Inside a toy robot's head, something must keep a hand-turned ear from being pulled out, yet let it turn. The ear's 5 mm peg comes through a 5.2 mm bore in the head's wall and ends 1.6 mm inside it; over its last 1.5 mm it has two flats 3.6 mm apart, and a cored hole for a 2 × 6 tapping screw that needs 4.8 mm of grip. A silicone ring lies in a groove round the bore, open toward this side and up to 8.7 mm across. A straight pull on the ear is 67 N; pushing the ear sideways loads one side of the part with 35 N. There is 8 mm of free depth inside the wall. For draft the wall's inner face leans 0.6° inward, both above and below the head's seam at the bore's middle: it stands 0.01 mm proud at the seam and 0.065 mm proud 5.2 mm from it. The toy line uses 400,000 a year.

The part turns with the ear and rubs on an ABS wall only when the ear is pulled, so it should slide easily and be strong for its size. Acetal, injection moulded, gives both.

A pocket with two flats, 0.15 mm wider than the peg, keys the disc to it. Turning the ear therefore never turns the disc against its screw, which would work it loose.

The disc is 10.4 mm across. It covers the 8.7 mm groove, keeps the silicone ring in and still bears on 0.85 mm of solid wall beyond it. When the disc sits on the peg's end, its face stands 0.09 mm off the wall at the seam and 0.1 − 0.065 = 0.035 mm off it at the disc's top and bottom edges. As drawn the ear stays free, and the friction comes from the ring alone. But 0.035 mm is little for moulded parts, so the first mouldings must show that the disc doesn't rub there.

The floor under the screw head is 1.2 mm thick, which leaves exactly 4.8 mm of a 6 mm screw in the peg. At 67 N the shear round a 3.8 mm head is 67 / (π × 3.8 × 1.2) = 5 MPa.

CAD program (OpenSCAD, mm):

```openscad
// Retainer.

$fn = 96;

PLAY = 0.2;  // running fits, on the diameter
SLIP = 0.15;  // keys and locating pins
SCREW_D = 2;
PIVOT_PLAY = 0.1;
PIVOT_D = 5;
KEY_W = 3.6;
KEY_L = 1.5;
RETAINER_D = 10.4;
RETAINER_FLOOR = 1.2;
PIVOT_END = -PIVOT_PLAY - KEY_L;


// The retainer's room for the peg's end and the screw.
module key_pocket(d, key_w, floor, screw_d) {
    translate([0, 0, floor])
        linear_extrude(d)
            intersection() {
                circle(d = d + SLIP);
                square([key_w + SLIP, 2 * d], center = true);
            }
    cylinder(d = screw_d + PLAY, h = 4 * d, center = true);
}


module retainer() {
    tip_r = (RETAINER_D - 3) / 2;

    difference() {
        rotate_extrude()
            polygon([
                [0, PIVOT_END - RETAINER_FLOOR],
                [tip_r, PIVOT_END - RETAINER_FLOOR],
                [tip_r + RETAINER_FLOOR * tan(10), PIVOT_END],
                [RETAINER_D / 2, PIVOT_END],
                [RETAINER_D / 2, -PIVOT_PLAY],
                [0, -PIVOT_PLAY]
            ]);
        key_pocket(PIVOT_D, KEY_W, PIVOT_END, SCREW_D);
    }
}

retainer();
```
